We need the body of a fanless servo motor, 333.5 mm between its end pieces. Datum: front end face, on the axis; seen from the front, right is plus and angles start there.

It holds a steel stator, 125.22 across and 216 long, starting 32.5 behind the datum, against 95 N m. With the front end piece it sheds about 280 W, at 105 °C with the stator at 115 °C. Both end pieces have 127.95 spigots, 7.5 long with O-rings, a 4 mm dowel (radius 68.5, 23°) and four screws on a 142 circle: M6 in front from 30°, M5 behind from 60°. Machine bolts on a 165 circle at 45° need a socket from behind. Stay within 140 square.

A terminal box sits on top: M4 screws 294.5 back at ±27.5, M4 earth screw 283.5 back at +27.5, lead bushes 19 mm at (283.5, +8) and 12.7 mm at (277.5, −16). 2,000 a year.

The section can stay constant over the whole length, so I extrude it in 6063-T6, which conducts heat well, then saw, bore and paint it. It is 135 across flats. The corners step in, because a full square would cover the machine's bolts.

The stator seat is 125, so the stack is shrunk in with 0.22. At 180 °C the bore opens by 0.47. At running temperature 0.11 is left, and 95 N m needs only 0.12 MPa on the seat at a friction of 0.15, so no key is cut. A 124.2 bore in front forms the shoulder that stops the stack. The wall over the stack is 5 mm at the middle of each flat.

The spigot seats are 128, with tapered mouths for the O-rings, and are finished with the stator seat in one holding. The box's threads fit at 27.5 off centre, where the wall is over 10 mm thick. The earth screw gets a skimmed land, left bare.

The part in build123d (millimetres):

```python
"""Housing. z runs toward the front and is 0 at 13.5 in front of the front end face; y is up, and x is to the right as seen from the front."""

from math import cos, radians, sin
from build123d import *

LEAD_IN = 0.5
METRIC = {3: (0.5, 2.5, 3.4, 5.5, 2.5), 4: (0.7, 3.3, 4.5, 7, 3), 5: (0.8, 4.2, 5.5, 8.5, 4), 6: (1, 5, 6.6, 10, 5), 8: (1.25, 6.8, 9, 13, 6)}
BODY, FLAT, RECESS_FLOOR, EDGE_CHAMFER = 135, 86, 54, 2.5
HOUSING_FRONT = -13.5
HOUSING_REAR = -347
TIE_PCD, COVER_SCREW_ANGLE, SHIELD_SCREW_ANGLE = 142, 30, 60
TIE_TAP_DEPTH = 15
DOWEL_D = 4
DOWEL_DEPTH = 6
DOWEL_PCD = 137
DOWEL_ANGLE = 23
SPIGOT_SEAT = 128
SEAT_DEPTH = 8
STATOR_STOP_D, STATOR_SEAT, STATOR_SEAT_END, REAR_BORE = 124.2, 125, -268, 125.6
FLANGE_TAP_DEPTH = 15
STACK_FRONT = -46
BOX_AT = -398
SKIM = 0.3
SEAT_D = 9
BASE_SCREW_X = (22, 90)
BASE_SCREW_Y = 27.5
BASE_TAP_DEPTH = 7.1
PHASE_HOLE = (101, 8)
PTC_HOLE = (107, -16)
LEAD_WAY_D = 20.5
SIGNAL_WAY_D = 14
WAY_DEPTH = 16
EARTH_AT = (101, 27.5)
DOWN = (Align.CENTER, Align.CENTER, Align.MAX)


def polar(radius, angle):
    return radius * cos(radians(angle)), radius * sin(radians(angle))


def bolt_circle(pcd, angle, count=4):
    return [polar(pcd / 2, angle + k * 360 / count) for k in range(count)]


def both_sides(xs, y):
    return [(x, side * y) for x in xs for side in (1, -1)]


COVER_SCREWS, SHIELD_SCREWS = bolt_circle(TIE_PCD, COVER_SCREW_ANGLE), bolt_circle(TIE_PCD, SHIELD_SCREW_ANGLE)
FLANGE_SCREWS = COVER_SCREWS
DOWEL = polar(DOWEL_PCD / 2, DOWEL_ANGLE)
BASE_SCREWS = both_sides(BASE_SCREW_X, BASE_SCREW_Y)


def half_section(corners):
    """A closed outline of (diameter, z) corners, to be revolved about z."""
    with BuildSketch(Plane.XZ) as section:
        with BuildLine():
            Polyline([(d / 2, z) for d, z in corners], close=True)
        make_face()
    return section.sketch


def drill_depth(size, depth):
    """How deep the tap drill's full diameter goes under a thread of that depth."""
    return round(depth + 2 * METRIC[size][0], 1)


def tapped_holes(size, depth, places):
    """Blind threads that go in against each place's z, with their tap drill's run-out."""
    with BuildPart() as holes:
        with Locations(*places):
            Cylinder(size / 2, depth, align=DOWN)
            Cylinder(METRIC[size][1] / 2, drill_depth(size, depth), align=DOWN)
    return holes.part


def on_face(points, z, way=1):
    """Places on the face at z that looks toward +z (way 1) or -z (way -1)."""
    return [Location((x, y, z), (0 if way > 0 else 180, 0, 0)) for x, y in points]


def on_top(points):
    """Places on the body's top face, from (x, y): x runs forward from the terminal box's rear end at BOX_AT, y to the right as seen from the front."""
    return [Location((y, BODY / 2, BOX_AT + x), (-90, 0, 0)) for x, y in points]


def body_outline():
    """The square section with its four stepped corner recesses."""
    with BuildSketch() as outline:
        Rectangle(BODY, FLAT)
        Rectangle(FLAT, BODY)
        with PolarLocations(0, 4):
            Polygon((0, 0), (RECESS_FLOOR, FLAT / 2), (FLAT / 2, RECESS_FLOOR), align=None)
        chamfer([v for v in outline.vertices() if max(abs(v.X), abs(v.Y)) > BODY / 2 - 0.01], EDGE_CHAMFER)
    return outline.sketch


def seat_mouth(face, way):
    """The lead-in that an O-ring passes on its way into a spigot seat."""
    return [(SPIGOT_SEAT + 2 * LEAD_IN, face), (SPIGOT_SEAT, face + way * 3 * LEAD_IN)]


HOUSING_REAR_BORE = [*seat_mouth(HOUSING_REAR, 1), (SPIGOT_SEAT, HOUSING_REAR + SEAT_DEPTH), (REAR_BORE, HOUSING_REAR + SEAT_DEPTH + 2),
                     (REAR_BORE, STATOR_SEAT_END - 2), (STATOR_SEAT, STATOR_SEAT_END)]

with BuildPart() as housing:
    extrude(Plane.XY.offset(HOUSING_FRONT) * body_outline(), HOUSING_REAR - HOUSING_FRONT)
    seat_end = HOUSING_FRONT - SEAT_DEPTH
    revolve(half_section([(0, HOUSING_FRONT), *seat_mouth(HOUSING_FRONT, -1), (SPIGOT_SEAT, seat_end), (STATOR_STOP_D, seat_end), (STATOR_STOP_D, STACK_FRONT),
                          (STATOR_SEAT, STACK_FRONT), *HOUSING_REAR_BORE[::-1], (0, HOUSING_REAR)]), Axis.Z, mode=Mode.SUBTRACT)
    add(tapped_holes(6, FLANGE_TAP_DEPTH, on_face(FLANGE_SCREWS, HOUSING_FRONT)), mode=Mode.SUBTRACT)
    add(tapped_holes(5, TIE_TAP_DEPTH, on_face(SHIELD_SCREWS, HOUSING_REAR, -1)), mode=Mode.SUBTRACT)
    with Locations(*on_face([DOWEL], HOUSING_FRONT), *on_face([DOWEL], HOUSING_REAR, -1)):
        Cylinder(DOWEL_D / 2, DOWEL_DEPTH, align=DOWN, mode=Mode.SUBTRACT)
    add(tapped_holes(4, BASE_TAP_DEPTH, on_top(BASE_SCREWS[2:])), mode=Mode.SUBTRACT)
    with Locations(*on_top([EARTH_AT])):
        Cylinder(SEAT_D / 2, SKIM, align=DOWN, mode=Mode.SUBTRACT)
    add(tapped_holes(4, BASE_TAP_DEPTH + SKIM, on_top([EARTH_AT])), mode=Mode.SUBTRACT)
    for hole, d in ((PHASE_HOLE, LEAD_WAY_D), (PTC_HOLE, SIGNAL_WAY_D)):
        with Locations(*on_top([hole])):
            Cylinder(d / 2, WAY_DEPTH, align=DOWN, mode=Mode.SUBTRACT)

result = housing.part
```
